The rotor of a 5000 rpm servo motor is built on this part, which is also its output. Datum: mounting face, z into the motor; mm.

- Output: 14 h6 to z −30; key 5×5×20, keyway 3 deep; M5 thread, 8 deep. Hubs must stop before the flange's pilot at z −3.
- Flange hole: Ø15.6.
- Front bearing 15×35×11, z 2 to 13, located both ways; circlip 15×1 in front.
- Rear bearing 10×30×9, z 83 to 92.
- Magnets: inside Ø19.09, z 22.5 to 75.5, needing a path for their flux behind them. A pressed ring, bore 19, 2 long, at each end.
- Encoder hub: bore 8, z 98.5 to 105.5, on a 0.5 shim against the shaft's end; M3 screw, 5.5 deep.
- Loads: 3.82 N m; 245 N across the outer end; 74 N axial.
- 50,000 a year.

I make the shaft's thickest step the magnet core, so no separate sleeve is needed and C45 carries the flux. It is turned from bar, then ground between centres so that bearing seats, core and encoder tail share one axis.

One 19.03 mm diameter takes both magnets and rings: 0.03 mm of press for the rings, 0.03 mm of glue under the magnets. The collar ahead of it is 18.8 mm, so the front ring slides over it freely, and its face stops the bearing at z 13.

The 15 mm seat begins at z −3.5. That step stops a hub half a millimetre before the pilot.

Bending peaks round the front bearing. In the 14.3 mm circlip groove it is 245 × 32/287 = 27 MPa, low even with the notch. Peak torque puts 3820/7 = 546 N on the key, or 546/(15 × 2.2) = 17 MPa on the keyway's flank.

The tail is 7.99 mm, a close sliding fit for the encoder hub.

The part in build123d (millimetres):

```python
"""Shaft. Its thickest step is the rotor's core, and carries the magnets."""

import math
from build123d import *

DRAFT = 1  # outer faces of castings and mouldings
PITCH = {2: 0.4, 2.5: 0.45, 3: 0.5, 5: 0.8}
DRILL_POINT = 140
FRONT_BEARING = (15, 35, 11)  # 6202
FRONT_BEARING_Z = 2
RETAINER_Z = FRONT_BEARING_Z + FRONT_BEARING[2]
STATOR_Z = 22.5
SHEET_T, SHEETS = 0.5, 106
STACK = SHEETS * SHEET_T
SHAFT_D, SHAFT_OUT, SHAFT_THREAD = 13.995, 30, 8
KEY_W, KEY_L, KEY_DEPTH, KEY_Z = 5, 20, 3, -17.5
SHOULDER_Z = -3.5  # a hub that is pushed home stops here, clear of boss and pilot
SEAT_FIT, PRESS_FIT = 0.004, 0.03  # k5 takes 0.006 of the 0.008 to 0.025 of play in a C3 bearing
KEYWAY_W = KEY_W - PRESS_FIT  # P9
CLIP_GROOVE_D = 14.3
CLIP_GROOVE_W = 1.1
COLLAR_D, NECK_D, TAIL_D, TAIL_PLAY = 18.8, 14, 8, 0.01
RING_BORE = 19
RING_T = 2
CORE_D = RING_BORE + PRESS_FIT  # one ground diameter carries the magnets and both rings
TAIL_Z, TAIL_THREAD = 105, 6.5
REAR_BEARING = (10, 30, 9)  # 6200
REAR_BEARING_Z = 83
WAVE_Z = REAR_BEARING_Z + REAR_BEARING[2]
DOWN = (Align.CENTER, Align.CENTER, Align.MAX)


def lean(height, angle=DRAFT):
    return height * math.tan(math.radians(angle))


def tap_drill(d):
    return d - PITCH[d]


def drill_depth(d, thread):
    return thread + 1.6 * PITCH[d]


def drill_tip(d):
    return d / 2 / math.tan(math.radians(DRILL_POINT / 2))


def half_section(points, rounded=(), radius=0.8):
    """A section (r, z) to revolve about z; the corners numbered in `rounded` get the radius."""
    with BuildSketch(Plane.XZ) as section:
        Polygon(*points, align=None)
        if rounded:
            fillet([v for v in section.vertices() if any(math.dist((v.X, v.Y), points[k]) < 1e-6 for k in rounded)], radius)
    return section.sketch


def tapped_hole(d, thread):
    """The room of a blind tapped hole, from z = 0 down."""
    r, depth = tap_drill(d) / 2, drill_depth(d, thread)
    with BuildPart() as hole:
        revolve(half_section([(0, 0), (d / 2, 0), (d / 2, -thread), (r, -thread), (r, -depth), (0, -depth - drill_tip(2 * r))]), Axis.Z)
    return hole.part


FRONT_SEAT_D, REAR_SEAT_D = FRONT_BEARING[0] + SEAT_FIT, REAR_BEARING[0] + SEAT_FIT
CORE_END, RING_SEAT_L, SHAFT_EDGE = STATOR_Z + STACK, RING_T + 0.5, 0.4
SHAFT_FRONT = [(SHAFT_D, -SHAFT_OUT, SHOULDER_Z, SHAFT_EDGE), (FRONT_SEAT_D, SHOULDER_Z, RETAINER_Z, 0.1),
               (COLLAR_D, RETAINER_Z, STATOR_Z - RING_SEAT_L, 0), (CORE_D, STATOR_Z - RING_SEAT_L, STATOR_Z, (CORE_D - COLLAR_D) / 2)]
SHAFT_REAR = [(CORE_D, STATOR_Z, CORE_END + RING_SEAT_L, SHAFT_EDGE), (NECK_D, CORE_END + RING_SEAT_L, REAR_BEARING_Z, 0),
              (REAR_SEAT_D, REAR_BEARING_Z, WAVE_Z + 1, SHAFT_EDGE), (TAIL_D - TAIL_PLAY, WAVE_Z + 1, TAIL_Z, SHAFT_EDGE)]
UNGROUND = (COLLAR_D, NECK_D)
FRONT_CENTRE_D, TAIL_CENTRE_D = 6, 4.2  # 60 degree centres, for turning and grinding


def shaft_contours(stock=0):
    """The front and the rear half, each from its own end inward. `stock` is left on the seats for grinding."""
    halves = []
    for steps, inward in ((SHAFT_FRONT, 1), (SHAFT_REAR[::-1], -1)):
        points = []
        for d, *ends, edge in steps:
            (start, stop), r = ends[::inward], d / 2 + stock * (d not in UNGROUND)
            points += [(d / 2 - edge, start), (r, start + inward * (r - d / 2 + edge))] if edge else [(r, start)]
            points.append((r, stop))
        halves.append([p for p, before in zip(points, [(0, 0), *points]) if math.dist(p, before) > 1e-6])
    return halves


front, rear = (half[:-1] for half in shaft_contours())  # the halves meet on the core
with BuildPart() as shaft:
    revolve(half_section([(0, -SHAFT_OUT), *front, *rear[::-1], (0, TAIL_Z)]), Axis.Z)
    with BuildSketch(Plane.XY.offset(FRONT_BEARING_Z)):  # circlip groove
        Circle(COLLAR_D / 2)
        Circle(CLIP_GROOVE_D / 2, mode=Mode.SUBTRACT)
    extrude(amount=-CLIP_GROOVE_W, mode=Mode.SUBTRACT)
    with BuildSketch(Plane((0, SHAFT_D / 2 - KEY_DEPTH, KEY_Z), x_dir=(0, 0, 1), z_dir=(0, 1, 0))):
        SlotOverall(KEY_L, KEYWAY_W)
    extrude(amount=KEY_DEPTH, mode=Mode.SUBTRACT)
    with Locations(Location((0, 0, -SHAFT_OUT), (180, 0, 0))):
        add(tapped_hole(5, SHAFT_THREAD), mode=Mode.SUBTRACT)
        Cone(0, FRONT_CENTRE_D / 2, lean(FRONT_CENTRE_D / 2, 60), align=DOWN, mode=Mode.SUBTRACT)
    with Locations((0, 0, TAIL_Z)):
        add(tapped_hole(3, TAIL_THREAD), mode=Mode.SUBTRACT)
        Cone(0, TAIL_CENTRE_D / 2, lean(TAIL_CENTRE_D / 2, 60), align=DOWN, mode=Mode.SUBTRACT)

result = shaft.part
```
